A small roller links a zoom lens carriage to its cam, and this piece is the roller's axle. Radii are measured from the optical axis.

Requirements:
- Carriage: aluminium, surface at radius 24.5 mm, with a 2.5 mm seat 2 mm deep and an M2 thread below it, down to 7 mm from the surface.
- Roller: 2.5 mm bore, 7.35 mm from its foot to the floor of a 4.3 mm counterbore, 0.7 deep. It must turn freely, with 0.2 mm of end play when the axle is tight.
- Load: 3 N across the roller in use, 41 N if the carriage jams, acting at radius 29.25 mm.
- It is fitted and removed from outside with a hand tool.
- 200 a year.

The jam decides the material. If the seat gave no support, the screw would be held only from its first thread, 1 mm below the seat's floor and 7.75 mm below the load. The moment there is 41 × 7.75 = 318 N·mm, and the 1.5 mm thread relief would see about 960 MPa. Free-cutting stainless would bend. 42CrMo4 in the quenched and tempered state, at about 900 MPa yield, would just yield at the skin: to bend the relief right through takes 900 × 1.5³ / 6 = 506 N·mm, so the axle holds.

It is a turned shoulder screw. The 2.46 mm shoulder is 9.55 mm long: 2 in the seat, 7.35 for the roller and 0.2 of play. It tightens on the seat's floor, so the roller can't be clamped.

The M2 end is 4.2 mm long, including a 1 mm relief. The head, 4 mm across and 1.3 high, fits the counterbore and has a 0.5 mm screwdriver slot. The steel is blackened.

The part in FreeCAD (millimetres):

```python
"""Variator screw, the roller's axle. z = 0 is its threaded tip, at radius 18.3 mm; z points outward, to the head."""

import math
import FreeCAD as App
import Part
from FreeCAD import Vector

END_PLAY = 0.05
BARREL_D = 61
CARRIAGE_D = 49
PIN_SEAT = 2
FOLLOWER_BORE = 2.5
FOLLOWER_EDGE = 0.1
FOLLOWER_HEAD = 1.9
FOLLOWER_SINK = 0.7
FOLLOWER_FOOT, FOLLOWER_TOP = CARRIAGE_D / 2 + END_PLAY, BARREL_D / 2 + 0.2  # radii
FOLLOWER_L = FOLLOWER_TOP - FOLLOWER_FOOT
HEADED_IN = [(FOLLOWER_BORE, FOLLOWER_L + FOLLOWER_HEAD - FOLLOWER_SINK), (4.3, FOLLOWER_SINK)]
PIN_D, PIN_THREAD_L, PIN_RELIEF, PIN_HEAD, PIN_SLOT = FOLLOWER_BORE - 0.04, 4.2, 1, (4, 1.3), (0.5, 0.6)  # head: across, high; its slot: wide, deep
PIN_PLAY = 0.2  # of the roller, along its screw
PIN_GROOVES = [(1.5, PIN_THREAD_L - PIN_RELIEF, PIN_RELIEF)]
VARIATOR_PIN = [((1.4, 2), 0.3), (2, PIN_THREAD_L - 0.3), (PIN_D, PIN_SEAT + HEADED_IN[0][1] + PIN_PLAY), PIN_HEAD]


def length_of(steps):
    return sum(length for _, length in steps)


def contour(steps, edge):
    """Corners (radius, z) of a run of steps, each outer corner broken. A pair of diameters is a cone."""
    ends = [d if isinstance(d, tuple) else (d, d) for d, _ in steps]
    z, points = 0, []
    for k, ((first, last), (_, length)) in enumerate(zip(ends, steps)):
        before = (first - ends[k - 1][1]) / 2 if k else edge
        after = (last - ends[k + 1][0]) / 2 if k + 1 < len(steps) else edge
        a, b = (0 if first != last else max(0, min(edge, drop)) for drop in (before, after))
        for point in ((first / 2 - a, z), (first / 2, z + a), (last / 2, z + length - b), (last / 2 - b, z + length)):
            if not points or math.dist(point, points[-1]) > 1e-6:
                points.append(point)
        z += length
    return points


def turned(outside, grooves, edge):
    """A turned piece, with its grooves outside."""
    corners = [(0, 0)] + contour(outside, edge) + [(0, length_of(outside)), (0, 0)]
    half = Part.Face(Part.makePolygon([Vector(r, 0, z) for r, z in corners]))
    piece = half.revolve(Vector(0, 0, 0), Vector(0, 0, 1), 360)
    for d, z, width in grooves:
        ring = Part.makeCylinder(1.5 * d, width, Vector(0, 0, z)).cut(Part.makeCylinder(d / 2, width, Vector(0, 0, z)))
        piece = piece.cut(ring)
    return piece.removeSplitter()


steps = VARIATOR_PIN

screw = turned(steps, PIN_GROOVES, FOLLOWER_EDGE)
slot_l = PIN_HEAD[0] + 2
slot = Part.makeBox(slot_l, PIN_SLOT[0], 2 * PIN_SLOT[1],
                    Vector(-slot_l / 2, -PIN_SLOT[0] / 2, length_of(steps) - PIN_SLOT[1]))

result = screw.cut(slot)
Part.show(result)
```
